Twelve of these turn current into torque in a servo motor, four in series to a phase, with the phases in star. Each goes round a tooth that is 7.04 mm wide with its insulation and 58.8 mm long, with rounded saddles 3.1 mm beyond both ends. From the shaft axis, the slot is usable from about 27.5 to 36.8 mm, and the next tooth stands at 30°. A needle 1.8 mm wide must still pass between finished neighbours. Both ends finish on 1 mm pins at radius 26.5, 2.15 either side of the tooth's middle, on the same end of the stator. The pins stand in a cheek on the bore side of the saddle, its top 9.6 mm beyond the tooth's end. The tooth carries 0.57 mWb peak at 400 Hz, and the supply may be as low as 400 V between lines. Current is 4 A continuous and 13.1 A peak. We wind 120,000 a year.

Voltage sets the turns. One turn gives 2π × 400 × 0.57 mWb = 1.4 V peak. With 44 turns and four coils that is about 250 V peak a phase, or 310 V rms between lines, which leaves the drive a margin below 400 V.

Enamelled copper wire, 0.81 mm over the enamel, is needle-wound straight onto the tooth, so no coil has to pass the narrow slot mouth. The turns lie in five nested layers, 0.705 mm apart instead of a full wire. The slot narrows toward the bore, so the outermost layer has only seven rows. Neighbouring coils then stay 2.1 mm apart and the needle gets through.

The fourth layer is finished last. That brings the end of the wire back to the bore side, where both leads hook round their pins and are soldered. Crossings between rows all lie at the end away from the pins.

The model, in CadQuery:

```python
"""Coil. 44 turns of enamelled wire on one tooth."""

import math
import cadquery as cq

STACK = 64
END_PLATE = 2.6  # one at each end of the stack, faced after welding so that the stack is 64 within 0.05
ACTIVE = STACK - 2 * END_PLATE
TOOTH = 6.5
LINER, LINER_PLAY, LINER_PROUD = 0.25, 0.02, 3
FORMER_PLAY = 0.1
FORMER_FOOT = LINER_PROUD + FORMER_PLAY
CHEEK_HIGH = 9.6
TERMINAL = 1
TERMINAL_X = 26.5
TERMINAL_Y = 2.15
ENAMELLED = 0.81
ROW_PITCH, LAYER_PITCH, FIRST_ROW, FIRST_LAYER = 0.82, 0.705, 35.7, TOOTH / 2 + LINER_PLAY + LINER + 0.41
ROWS, TOP_ROWS, LEAD_R, LEAD_OFFSET = 10, 7, 1, 1
LIFTS = ((0.8, 1, *[0.2] * 7), (0.7, 1.3, 0.7, *[0.4] * 4, 1, 1.2, 1.2), (1.9, 2.2, 1.4, 1.2, 1, 0.6, 0.7), (1.4, 1.7, 1.2, 1.4, 2.2, 2.4, 2.4), (3.7, 1.5))


def polar(r, angle):
    return r * math.cos(math.radians(angle)), r * math.sin(math.radians(angle))


def winding():
    """(x, y, lift) of each pass beside the tooth, in the order of winding. The fourth layer is finished last, so that both leads lie at the cheek."""
    def layer(n, rows, lifts):
        return [(FIRST_ROW - (row + n % 2 / 2) * ROW_PITCH, FIRST_LAYER + n * LAYER_PITCH, lift) for row, lift in zip(rows, lifts)]

    return [*layer(0, reversed(range(ROWS)), [0] * ROWS), *layer(1, range(ROWS - 1), LIFTS[0]), *layer(2, reversed(range(ROWS)), LIFTS[1]), *layer(3, range(TOP_ROWS), LIFTS[2]),
            *layer(4, reversed(range(TOP_ROWS)), LIFTS[3]), *layer(3, range(TOP_ROWS, ROWS - 1), LIFTS[4])]


def bent(corners, radius):
    """Runs of two points (straight) or three (arc) through corners, bent round each."""
    spots = [cq.Vector(*corner) for corner in corners]
    runs, here = [], spots[0]
    for before, spot, after in zip(spots, spots[1:], spots[2:]):
        a, b = (spot - before).normalized(), (after - spot).normalized()
        half = a.getAngle(b) / 2
        setback = radius * math.tan(half)
        start, end = spot - a * setback, spot + b * setback
        runs += [[here, start], [start, spot + (b - a).normalized() * (radius * (1 / math.cos(half) - 1)), end]]
        here = end
    return [[v.toTuple() for v in run] for run in (*runs, [here, spots[-1]])]


def coil_path():
    """The wire from terminal to terminal, as runs of two points (straight) or three (arc); z = 0 at the teeth's front.
    The turns cross over to the next row or layer at the front end."""
    rear, level, hook = ACTIVE + FORMER_FOOT, ACTIVE + CHEEK_HIGH + ENAMELLED / 2 + 0.02, (TERMINAL + ENAMELLED) / 2 + 0.005

    def lead(corners, side):
        x, y = corners[-1][0] - TERMINAL_X, corners[-1][1] - side * TERMINAL_Y
        touch = math.degrees(math.atan2(y, x) - side * math.acos(hook / math.hypot(x, y)))
        wrap = [(TERMINAL_X + u, side * TERMINAL_Y + v, level) for u, v in (polar(hook, touch - side * angle) for angle in (0, 90, 180))]
        return [*bent([*corners, (*corners[-1][:2], level), wrap[0]], LEAD_R), wrap]

    def end_turn(a, b, z, way):
        return [(*a, z), ((a[0] + b[0]) / 2, (a[1] + b[1]) / 2, z + way * math.dist(a, b) / 2), (*b, z)]

    (x, y, _), *passes = winding()
    here, runs = (x, -y), []
    for k, (x, y, lift) in enumerate(passes):
        front = -FORMER_FOOT - lift
        if k:
            runs += [[runs[-1][-1], (*runs[-1][-1][:2], rear)], end_turn((here[0], -here[1]), here, rear, 1), [(*here, rear), (*here, front)]]
        else:
            runs = [run[::-1] for run in reversed(lead([(*here, front), (*here, rear), (here[0] - LEAD_OFFSET, here[1], rear + LEAD_OFFSET)], -1))]
        runs.append(end_turn(here, (x, y), front, -1))
        here = (x, -y)
    return [*runs, *lead([(x, y, front)], 1)]


runs = coil_path()
wire = [cq.Edge.makeLine(*map(cq.Vector, run)) if len(run) == 2 else cq.Edge.makeThreePointArc(*map(cq.Vector, run)) for run in runs]
path = cq.Wire.assembleEdges(wire)
coil = (
    cq.Workplane(cq.Plane(origin=runs[0][0], normal=wire[0].tangentAt(0)))
    .circle(ENAMELLED / 2)
    .sweep(path, transition="transformed")
)

result = coil
```
